- One of four posts that keep a small lifting table level through 60 mm of stroke.
- Each guides a 25 mm hardened shaft that hangs from the table. Measured from the post's seat, the shaft's end moves between 9 and 69 mm, and the table's underside comes down to 160.5 mm.
- Seat: a 41 mm spot face on a steel plate, with an M30 x 1.5 thread 11.5 mm deep. Another plate lies directly below, so nothing may come through.
- Bushes: oil-soaked bronze, bore 25, length 25 mm, sold with 30 or 32 mm outside diameter, pressed in.
- Load: a tilting moment of 138 N·m on each post.
- The shaft must not pump air, and the post must be easy to tighten.
- 800 a year.

The moment is carried by two bushes, so I put them as far apart as the stroke allows. The upper one ends at the top of the post, 156 mm up and 4.5 mm below the lowered table. The lower one starts at 69 mm, where the raised shaft ends, so the shaft always fills it. Their middles are 62 mm apart, and 138 N·m becomes 2.2 kN, or 3.5 MPa on the bronze.

The post is C45, turned from 40 mm bar. Both bush seats are bored in one chucking, so they line up. The lower seat is 30 mm and the upper 32, so the lower bush drops through the upper seat without scraping it.

The thread ends 0.5 mm short of the plate's underside. If its 27.6 mm relief took the whole moment, it would see 67 MPa. An 8 mm cross hole at 25 mm takes a pin spanner and lets the air out.

CAD program (CadQuery, mm):

```python
"""Guide post."""

import cadquery as cq

BASE_T = 12
GUIDE_D = 25
GUIDE_POST, GUIDE_H, GUIDE_THREAD, GUIDE_FLOOR, GUIDE_HOOK = 40, 156, 30, 6, (8, 25)  # the last is the hole for a pin spanner, which also vents the bore
SLEEVE_D, SLEEVE_L, SLEEVE_Z = (30, 32), 25, (69, GUIDE_H - 25)  # two bushes a post: 553 N m on the lift is 2.2 kN, or 3.5 MPa, on each


def post_profile():
    """Up the outside from the thread's end, then down the bore by both seats to its floor."""
    r, thread, bore, (small, large), (low, high) = GUIDE_POST / 2, GUIDE_THREAD / 2, GUIDE_D / 2 + 1, (d / 2 for d in SLEEVE_D), SLEEVE_Z
    outside = [(0, 1 - BASE_T), (thread - 1, 1 - BASE_T), (thread, 2 - BASE_T), (thread, -3), (thread - 1.2, -3), (thread - 1.2, 0), (r, 0), (r, GUIDE_H)]
    seats = [(large + 0.5, GUIDE_H), (large, GUIDE_H - 0.5), (large, high), (small + 0.5, high), (small + 0.5, low + SLEEVE_L + 1), (small, low + SLEEVE_L), (small, low), (bore, low)]
    return outside + seats + [(bore, GUIDE_FLOOR), (0, GUIDE_FLOOR)]


post = cq.Workplane("XZ").polyline(post_profile()).close().revolve(360, (0, 0, 0), (0, 1, 0))
hook = cq.Workplane("XZ", origin=(0, 0, GUIDE_HOOK[1])).circle(GUIDE_HOOK[0] / 2).extrude(GUIDE_POST, both=True)

result = post.cut(hook)
```
